This part closes a cleaning robot's underside ahead of its roller head, holds up the 0.45 kg battery and keeps the head's two hinge pins in place; 300,000 a year. From the robot's centre, x to the left, y to the rear, heights above the floor: the chassis's flat underside is at 21.5 mm, with 2.3 mm pilot holes at (-30, -119), (66, -134) and (96, -92); the battery spans x -61 to 76 and y -110.5 to -72, its underside at 13.5 mm; the 5 mm hinge pins lie along x at y -116, height 18.7 mm, from x -65 to -60 and 76.6 to 81.6, each beside a 4 mm moving arm running rearwards, and push rearwards with 23 N each. A caster needs a 42 mm circle at (0, -134) and the space ahead, a 14 mm sensor looks down at (114, -101), the roller head starts at y -68, and sills must slide under, with 10 mm ground clearance. Two cliff sensors look down through windows of 8.4 x 4.4 mm at (-42, -156) and (42, -156), which must stay clear. Screw heads 5.5 mm across hang 2.4 mm under the chassis at (-21, -157), (21, -157) and (98.5, -72), and the side brush's arm swings to the right of x -71. The battery's plug stands 8 mm out from its front, from x 41 to 71, and an 8 mm boss hangs 4 mm under the chassis at (30.5, -119.5).

A shallow ABS tray with 2 mm walls does all of this in one moulding. Its floor lies 11.5 mm above the ground, so its inner face is at 13.5 mm and the battery rests directly on it. Plain ABS won't do there: it burns on once lit, and this is a lithium-ion pack that charges with nobody by. So the cover is moulded in a flame-retardant ABS, rated UL 94 V-0 at 1.5 mm, to match the chassis round the battery. It weighs about 37 g, 4 g more than in plain ABS.

The hinge pins lie in two saddles with slots 5.2 mm wide, open at the top. The chassis closes them 0.3 mm above the pins, so fitting the cover also captures the head. The saddle walls are 2 mm thick. At their foot, 23 N × 2.6 mm gives about 17 MPa, which this ABS stands: it yields at about 40 MPa.

Towards the front the underside rises from 11.5 to 19 mm over 20 mm, a ramp of about 20 degrees for sills. The left arm gets a 5.2 mm slot; the right one passes outside the edge. The sensor looks through a 20 mm hole, which breaks out through the rim in a gap about 17 mm wide.

Three 2.9 mm tapping screws hold the cover. Their heads are sunk to within 2 mm of the chassis, so short screws do and nothing catches on carpet.

The model, in OpenSCAD:

```openscad
// Bottom cover, moulded in flame-retardant ABS (UL 94 V-0), as it closes the battery's bay.

$fn = 96;
eps = 0.01;

WALL = 2;
SKIN = 2.5;
DRAFT = 1;
CLEAR = 3.2;
SKIN_Z = 21.5;
BELLY_Z = 11.5;
BELLY_R = 138;
BELLY_RIM_R = 158;
BELLY_Y = -68.5;
BELLY_SCREWS = [[-30, -119], [66, -134], [96, -92]];
CASTER = [0, -134];
DOME_D = 42;
TRUNNION = [-116, 18.7];
TRUNNION_D = 5;
HEAD_ARMS = [-67, 83.6];
HEAD_ARM_T = 4;
BATTERY_X0 = -61;
CARPET = [114, -101];

taper = tan(DRAFT);
corner_r = 3;
inside = BELLY_Z + WALL;
y = TRUNNION[0];
z = TRUNNION[1];
saddles = [for (x = HEAD_ARMS)
    let (a = x - sign(x) * (HEAD_ARM_T / 2 + 0.3), b = x - sign(x) * (HEAD_ARM_T / 2 + 5.5))
    [min(a, b), max(a, b)]];
arm_slot = [HEAD_ARMS[1] - HEAD_ARM_T / 2 - 0.6, HEAD_ARMS[1] + HEAD_ARM_T / 2 + 0.6];


// A drafted cylinder with radius r at SKIN_Z; it widens upward (way = 1) or downward (way = -1).
module drafted(r, z0, z1, way = 1) {
    translate([0, 0, z0])
        cylinder(h = z1 - z0,
                 r1 = r + way * (z0 - SKIN_Z) * taper,
                 r2 = r + way * (z1 - SKIN_Z) * taper);
}

// A block with its full size at z = 0, which narrows upward by the draft.
module block(xs, ys, h, start = 0) {
    a = [xs[1] - xs[0] - 2 * start * taper, ys[1] - ys[0] - 2 * start * taper];
    b = [xs[1] - xs[0] - 2 * h * taper, ys[1] - ys[0] - 2 * h * taper];
    translate([(xs[0] + xs[1]) / 2, (ys[0] + ys[1]) / 2, start])
        linear_extrude(height = h - start, scale = [b[0] / a[0], b[1] / a[1]])
            square(a, center = true);
}

// Its mouth is at SKIN_Z.
module block_pocket(xs, ys, depth) {
    translate([0, 0, SKIN_Z])
        mirror([0, 0, 1])
            block(xs, ys, depth, -eps);
}

module rounded(x0, x1, y0, y1, z0, z1) {
    hull()
        for (px = [x0 + corner_r, x1 - corner_r], py = [y0 + corner_r, y1 - corner_r])
            translate([px, py, 0])
                drafted(corner_r, z0, z1);
}

// The profile (radius, height) revolved about an upright axis.
module spun(profile) {
    rotate_extrude($fn = 360)
        polygon(profile);
}

module belly(inset, z0, z1) {
    x0 = BATTERY_X0 - 3 + inset;
    x1 = 93 - inset;
    y1 = BELLY_Y - inset;
    difference() {
        union() {
            rounded(x0, 140 - inset, -162, y1 - 9, z0, z1);
            rounded(x0, x1, -162, y1, z0, z1);
            // fillet in the inner corner
            difference() {
                translate([x1 - 1, y1 - 10, z0])
                    cube([corner_r + 1, corner_r + 1, z1 - z0]);
                translate([x1 + corner_r, y1 - 9 + corner_r, 0])
                    drafted(corner_r, z0 - eps, z1 + eps, -1);
            }
        }
        // room for the caster
        hull() {
            translate(CASTER)
                drafted(DOME_D / 2 + inset, z0 - eps, z1 + eps, -1, $fn = 180);
            translate([0, -165])
                drafted(27 + inset, z0 - eps, z1 + eps, -1, $fn = 180);
        }
    }
}

module shell() {
    difference() {
        belly(0, BELLY_Z, SKIN_Z);
        intersection() {
            belly(WALL, inside - eps, SKIN_Z + 2 * eps);
            spun([[0, inside], [BELLY_R - 0.4, inside], [BELLY_RIM_R - WALL, SKIN_Z - 1],
                  [BELLY_RIM_R - WALL, SKIN_Z + eps], [0, SKIN_Z + eps]]);
        }
    }
}

difference() {
    intersection() {
        union() {
            shell();
            for (at = BELLY_SCREWS)
                translate([at[0], at[1], inside - eps])
                    cylinder(h = SKIN_Z - inside + eps,
                             r1 = 10.5 / 2,
                             r2 = 10.5 / 2 - (SKIN_Z - inside) * taper);
            for (xs = saddles)
                translate([0, 0, inside - 0.5])
                    block(xs, [y - 4.7, y + 4.7], SKIN_Z - inside + 0.5);
        }
        spun([[0, BELLY_Z], [BELLY_R, BELLY_Z], [BELLY_RIM_R, SKIN_Z - SKIN],
              [BELLY_RIM_R, SKIN_Z], [0, SKIN_Z]]);
    }

    // the roller head's trunnions lie in these, under the chassis
    for (xs = saddles)
        translate([xs[0] - 1, 0, 0])
            rotate([90, 0, 90])
                linear_extrude(height = xs[1] - xs[0] + 2)
                    hull() {
                        translate([y, z])
                            circle(TRUNNION_D / 2 + 0.1);
                        translate([y, SKIN_Z + 3])
                            circle(TRUNNION_D / 2 + 0.3);
                    }

    // Room for the roller head's arms.
    block_pocket(arm_slot, [y + 10, BELLY_Y + 1], SKIN_Z - inside - 1);
    block_pocket(arm_slot, [y - 5, y + 10], SKIN_Z - BELLY_Z + eps);

    translate(CARPET)
        drafted(20 / 2, BELLY_Z - eps, SKIN_Z + eps);

    for (at = BELLY_SCREWS)
        translate(at) {
            translate([0, 0, BELLY_Z - eps])
                cylinder(h = SKIN_Z - WALL - BELLY_Z + eps,
                         r1 = 6.5 / 2,
                         r2 = 6.5 / 2 - (SKIN_Z - WALL - BELLY_Z) * taper);
            translate([0, 0, SKIN_Z - WALL - eps])
                cylinder(h = WALL + 2 * eps, d = CLEAR);
        }
}
```
